This housing joins a servo motor's stator to its brake section and carries the rear bearing. It fits a 120 mm square section with 22 mm corner recesses. z runs rearward from the stator joint; the rear joint is at z = 35.

- Stator: pilot 107.98 x 3.5 mm, then a 2 mm O-ring on a 105 mm potted head. The head ends at z = 21; its bore there is 59 mm.
- Bearing: 47 mm, z = 16 to 30, sliding, with a 2.2 mm, 90 N wave washer behind; 150 N radial.
- Brake, 84 mm: three M5 screws on a 72 mm circle at 30°, 150° and 270°; 15.8 N m.
- Rear register: 108 mm, 7.5 deep, sealed.
- Four M6 tie screws at (±29, ±53), 6.7 kN each; rear M5 screws at (±53, ±29).
- Dowels: 5 mm at (53, -29) in front, 3 mm at (55.5, 20) behind.
- An 18 x 12 mm plug passes near -43°.

IP55, 125 °C, 3,000 a year.

Two joints, a bearing seat and a brake mount must share one axis within 35 mm. A gravity die-casting in A356 gives sound metal for threads and seals, and turning makes the fits.

The bearing boss reaches forward into the bore of the winding head, with about 1 mm all round. That overlap of 5 mm shortens the motor. The 47 mm seat is 16.2 mm deep, for the bearing and its washer, and ends in a shoulder with a 38 mm bore.

In front, a 108 mm register takes the stator's pilot with 0.02 mm of play and squeezes the O-ring by 25%. Behind, a 107.98 mm spigot, 7 mm long, has its own O-ring groove. The brake bolts to a turned face inside it. Its three screw bosses merge with the bearing boss, and 4 mm ribs tie them to the outer wall.

The tie screws' heads are sunk 6.5 mm, below the rear joint. A window between radii of 32.5 and 48 mm, 46° long, lets the plug through.

The part in FreeCAD (millimetres):

```python
"""Bearing housing."""

import math
import FreeCAD as App
import Part
from FreeCAD import Vector

WIDTH = 120
LEDGE = 38  # from the axis to the walls of the corner recesses
RECESS_R = 12
EDGE_R = 1.5
FRONT_L = 50
BEARING_HOUSING_L = 35
SHEET, SHEETS = 0.5, 258
STACK_L = SHEET * SHEETS
PLATE_T = 2  # the stator's end plates, as faced
STACK_AT = FRONT_L + PLATE_T
BEARING_HOUSING_AT = STACK_AT + STACK_L + PLATE_T
STOCK = 1.2
CAST_R, RIB_W = 1.5, 4  # inside corners and ribs
DRAFT = 0.8
CORE_DRAFT = 2
LEAD, SEAL_LEAD = 0.5, 1  # lead-in chamfers; the longer one lets an O-ring in
EAR_FAR, EAR_NEAR = 53, 29
TIE_HOLES = [(x, y) for y in (EAR_FAR, -EAR_FAR) for x in (EAR_NEAR, -EAR_NEAR)]
SIDE_HOLES = [(y, x) for x, y in TIE_HOLES]
STACKING_HOLES = [(EAR_FAR, -EAR_NEAR), (-EAR_FAR, EAR_NEAR)]
DOWEL_HOLE, PIN_HOLE = STACKING_HOLES[0], (55.5, 20)  # pilots centre the housings, and one dowel clocks each joint
PITCH = {2.5: 0.45, 3: 0.5, 4: 0.7, 5: 0.8, 6: 1, 8: 1.25}
CLEAR = {2.5: 2.9, 3: 3.4, 4: 4.5, 5: 5.5, 6: 6.6}
SINK = {4: (8, 4.5), 5: (9, 6), 6: (10.5, 6.5)}  # counterbores: diameter, depth
TIE_M = 6
HOUSING_M = 5
HOUSING_TAP = 12
DOWEL_D = 5
DOWEL_DEPTH = 10
PIN_D = 3
PIN_DEPTH = 6
DOWEL_FIT = 0.02
REAR_OD = 47
REAR_W = 14
REAR_BEARING_AT = 199
REAR_LAND_D = 38
WAVE_H = 2.2
PILOT_L = 3.5
REAR_POT_D = 105
GLAND_DEPTH = 1.5
GLAND_W = 2.7
SPIGOT_D, SPIGOT_BORE, SPIGOT_L, GLAND_AT = 108, 99, 7, 2
PILOT_PLAY = 0.02
BRAKE_PCD = 72
BRAKE_M = 5
BRAKE_BOSS_AT = 23
STATOR_WINDOW = (-66, 46)
WINDOW_R = 3
BEARING_WINDOW = (32.5, 48)


def polar(radius, angle):
    return radius * math.cos(math.radians(angle)), radius * math.sin(math.radians(angle))


def circle_of(pcd, count, start):
    return [polar(pcd / 2, start + k * 360 / count) for k in range(count)]


def slope(angle):
    return math.tan(math.radians(angle))


BRAKE_HOLES = circle_of(BRAKE_PCD, 3, 30)


def outline(points):
    """A polygon; a third number rounds that corner."""
    corners = [Vector(p[0], p[1], 0) for p in points]
    turns = []
    for k, point in enumerate(points):
        corner = corners[k]
        if len(point) == 2:
            turns.append((corner,))
            continue
        radius = point[2]
        before = (corners[k - 1] - corner).normalize()
        after = (corners[(k + 1) % len(corners)] - corner).normalize()
        half = before.getAngle(after) / 2
        reach = radius / math.tan(half)
        middle = corner + (before + after).normalize() * (radius / math.sin(half) - radius)
        turns.append((corner + before * reach, middle, corner + after * reach))
    edges = []
    for k, turn in enumerate(turns):
        edges.append(Part.LineSegment(turns[k - 1][-1], turn[0]).toShape())
        if len(turn) == 3:
            edges.append(Part.Arc(*turn).toShape())
    return Part.Wire(edges)


def section(points):
    """Half the section of a turned shape, from (diameter, z) corners."""
    flat = outline([(d / 2, *rest) for d, *rest in points])
    return Part.Face(flat.rotated(Vector(0, 0, 0), Vector(1, 0, 0), 90))


def revolved(face):
    return face.revolve(Vector(0, 0, 0), Vector(0, 0, 1), 360)


def tube(bore, outside, start, end):
    return section([(bore, start), (outside, start), (outside, end), (bore, end)])


def body_corners(shrink=0.0):
    """The square section with its four recesses."""
    far, near = WIDTH / 2 - shrink, LEDGE - shrink
    edge_r = EDGE_R - shrink
    quarter = [(far, near, edge_r), (near, near, RECESS_R + shrink), (near, far, edge_r)]
    return [(c * x - s * y, s * x + c * y, r) for c, s in ((1, 0), (0, 1), (-1, 0), (0, -1)) for x, y, r in quarter]


def drill_depth(size, tap):
    return round(tap + 2 * PITCH[size], 1)


def tapped_hole(size, tap):
    """A blind thread from z = 0 down, with its tap drill."""
    core, deep = size - PITCH[size], drill_depth(size, tap)
    return revolved(section([(0, 0), (size, 0), (size, -tap), (core, -tap), (core, -deep), (0, -deep - core / 2 * slope(20))]))


def dowel_hole(d, depth):
    """Reamed from z = 0 down; the drill goes a little deeper."""
    seat, core, deep = d - DOWEL_FIT, d - 0.2, depth + 1
    return revolved(section([(0, 0), (d + 2 * LEAD, 0), (seat, -LEAD), (seat, -depth), (core, -depth), (core, -deep), (0, -deep - core / 2 * slope(20))]))


def cored(d, mouth, foot):
    """Corners of the core for a bore that is machined to d, with its stock and draft."""
    raw = d - 2 * STOCK
    return [(raw, mouth), (raw - 2 * abs(mouth - foot) * slope(CORE_DRAFT), foot)]


def arc_about(centre, start, end):
    middle = (start - centre + end - centre).normalize() * (start - centre).Length
    return Part.Arc(start, centre + middle, end).toShape()


def sector(inner, outer, start, arc, gap, corner, boss=None):
    """A sector with rounded corners, its sides set in by gap; boss is the (distance, radius) of a round on each side."""
    axis = Vector(0, 0, 0)

    def toward(centre, point, radius):
        return centre + (point - centre).normalize() * radius

    # One side from the outer arc to the inner one: points, and between them the centres of arcs (None for a line)
    inset = gap + corner
    tip = Vector(math.sqrt((outer - corner) ** 2 - inset**2), inset, 0)
    side = [toward(axis, tip, outer), tip, Vector(tip.x, gap, 0), None]
    if boss:
        distance, radius = boss
        middle = Vector(distance, 0, 0)
        root = Vector(distance + math.sqrt((radius + corner) ** 2 - inset**2), inset, 0)
        x = ((inner + corner) ** 2 + distance**2 - (radius + corner) ** 2) / (2 * distance)
        foot = Vector(x, math.sqrt((inner + corner) ** 2 - x**2), 0)
        side += [Vector(root.x, gap, 0), root, toward(middle, root, radius), middle, toward(middle, foot, radius)]
    else:
        foot = Vector(math.sqrt((inner + corner) ** 2 - inset**2), inset, 0)
        side += [Vector(foot.x, gap, 0)]
    side += [foot, toward(axis, foot, inner)]

    def placed(angle, way):
        turn = App.Rotation(Vector(0, 0, 1), angle)
        return [None if p is None else turn.multVec(Vector(p.x, way * p.y, 0)) for p in side]

    loop = placed(start, 1) + [axis] + placed(start + arc, -1)[::-1] + [axis]
    points, centres = loop[::2], loop[1::2]
    edges = []
    for a, b, centre in zip(points, points[1:] + points[:1], centres):
        edges.append(Part.LineSegment(a, b).toShape() if centre is None else arc_about(centre, a, b))
    return Part.Wire(edges)


def pocket(inner, outer, holes, boss_d, shrink=0.0):
    """The hollow from one rib to the next; each rib ends in the boss of a screw."""
    start, arc = math.degrees(math.atan2(holes[0][1], holes[0][0])), 360 / len(holes)
    boss = (math.hypot(*holes[0]), boss_d / 2 + shrink)
    return sector(inner / 2 + shrink, outer / 2 - shrink, start, arc, RIB_W / 2 + shrink, 2.5 - shrink, boss)


def drafted(flat, start, end, angle, corner=0.0):
    """A profile drawn from z = start to end, narrowing as it goes; corner rounds the far edge.

    flat gives the profile's wire for the amount that it has shrunk."""
    near = flat(0).translated(Vector(0, 0, start))
    far = flat(abs(end - start) * slope(angle)).translated(Vector(0, 0, end))
    prism = Part.makeLoft([near, far], True, True)
    if corner:
        prism = prism.makeFillet(corner, [e for e in prism.Edges if abs(e.CenterOfMass.z - end) < 0.01])
    return prism


def lead_window(radii, angles, shrink=0.0):
    inner, outer = radii
    return sector(inner + shrink, outer - shrink, *angles, shrink, WINDOW_R - shrink)


def counterbore(d, face, depth, way, lead=LEAD, inner=0):
    """The cut for a bore with a lead-in, from a face; way is +1 or -1 along z."""
    return [(inner, face), (d + 2 * lead, face), (d, face + way * lead), (d, face + way * depth), (inner, face + way * depth)]


def gland(pot_d, face, way):
    """The register for an end plate's pilot, which also squeezes the O-ring on the potted head."""
    return counterbore(pot_d + 2 * GLAND_DEPTH, face, PILOT_L + GLAND_W, way, SEAL_LEAD)


def spigot_profile(face, way, play):
    """A spigot with an O-ring groove, from its tip to the face that it stands on."""
    d, root = SPIGOT_D - play, SPIGOT_D - 2 * GLAND_DEPTH
    rows = [(d - 2 * LEAD, SPIGOT_L), (d, SPIGOT_L - LEAD), (d, GLAND_AT + GLAND_W), (root, GLAND_AT + GLAND_W), (root, GLAND_AT), (d, GLAND_AT), (d, 0)]
    return [(size, face + way * z) for size, z in rows]


def raw_spigot(face, way):
    """The ring that is cast for a spigot, with a fillet at its outer foot."""
    tip, under, raw, bore = face + way * SPIGOT_L, face - way, SPIGOT_D + 2 * STOCK, SPIGOT_BORE - 2
    return section([(bore - 0.6, under), (raw + 4, under), (raw + 4, face), (raw + 0.6, face, CAST_R), (raw, tip), (bore, tip)])


def spigot_cut(face, way, play):
    tip, past, wide = face + way * SPIGOT_L, face + way * (SPIGOT_L + 2 * STOCK), 1.5 * WIDTH
    return section([(SPIGOT_BORE - 4, tip), *spigot_profile(face, way, play), (wide, face), (wide, past), (SPIGOT_BORE - 4, past)])


BEARING_WEB_AT, SMALL_BOSS_FACE_D, BRAKE_FACE_D = 29, 60, SPIGOT_BORE
REAR_BOSS_AT = REAR_BEARING_AT - BEARING_HOUSING_AT
REAR_GLAND = gland(REAR_POT_D, 0, 1)
REAR_SEAT = counterbore(REAR_OD, REAR_BOSS_AT, REAR_W + WAVE_H, 1)


def bearing_casting():
    back, boss, floor = BEARING_HOUSING_L + STOCK, REAR_BOSS_AT - STOCK, REAR_BOSS_AT + REAR_W + WAVE_H - STOCK
    casting = drafted(lambda shrink: outline(body_corners(shrink)), -STOCK, back, DRAFT)
    casting = casting.fuse(revolved(raw_spigot(back, 1))).removeSplitter()
    # Room for the winding head; behind it, ribs from the bearing boss with bosses for the brake
    casting = casting.cut(revolved(section([(0, -STOCK), (REAR_POT_D + 0.8, -STOCK), (REAR_POT_D - 0.2, BRAKE_BOSS_AT, CAST_R), (57, BRAKE_BOSS_AT, CAST_R), (56.4, boss), (0, boss)])))
    hollow = drafted(lambda shrink: pocket(60.4, REAR_POT_D - 3.4, BRAKE_HOLES, 13, shrink), BRAKE_BOSS_AT, BEARING_WEB_AT, CORE_DRAFT, CAST_R)
    for k in range(len(BRAKE_HOLES)):
        casting = casting.cut(hollow.rotated(Vector(0, 0, 0), Vector(0, 0, 1), k * 360 / len(BRAKE_HOLES)))
    seat, neck = cored(REAR_OD, boss, floor), cored(REAR_LAND_D, floor, back)
    casting = casting.cut(revolved(section([(0, boss), seat[0], (*seat[1], CAST_R), *neck, (0, back)])))
    window = drafted(lambda shrink: lead_window(BEARING_WINDOW, STATOR_WINDOW, shrink), BEARING_WEB_AT - 1, back, CORE_DRAFT)
    return casting.cut(window).removeSplitter()


back = BEARING_HOUSING_L
housing = bearing_casting()
housing = housing.cut(Part.makeBox(2 * WIDTH, 2 * WIDTH, 2 * STOCK, Vector(-WIDTH, -WIDTH, -2 * STOCK)))
housing = housing.cut(revolved(spigot_cut(back, 1, PILOT_PLAY)))
housing = housing.cut(revolved(tube(0, BRAKE_FACE_D, back, back + SPIGOT_L)))  # the brake's face
housing = housing.cut(revolved(tube(0, SMALL_BOSS_FACE_D, REAR_BOSS_AT - STOCK, REAR_BOSS_AT)))
housing = housing.cut(revolved(section(REAR_SEAT)))
housing = housing.cut(revolved(section(REAR_GLAND)))
housing = housing.cut(Part.makeCylinder(REAR_LAND_D / 2, back + 2, Vector(0, 0, -1)))

holes = []
sink_d, sink_depth = SINK[TIE_M]
for x, y in TIE_HOLES:
    holes.append(Part.makeCylinder(CLEAR[TIE_M] / 2, back + 2, Vector(x, y, -1)))
    holes.append(Part.makeCylinder(sink_d / 2, sink_depth + 1, Vector(x, y, back - sink_depth)))
for x, y in SIDE_HOLES:
    holes.append(tapped_hole(HOUSING_M, HOUSING_TAP).translated(Vector(x, y, back)))
for x, y in BRAKE_HOLES:
    holes.append(Part.makeCylinder(BRAKE_M / 2, back + 2, Vector(x, y, -1)))
holes.append(dowel_hole(PIN_D, PIN_DEPTH).translated(Vector(*PIN_HOLE, back)))
holes.append(dowel_hole(DOWEL_D, DOWEL_DEPTH).rotated(Vector(0, 0, 0), Vector(1, 0, 0), 180).translated(Vector(*DOWEL_HOLE, 0)))
for hole in holes:
    housing = housing.cut(hole)

result = housing.removeSplitter()
Part.show(result)
```
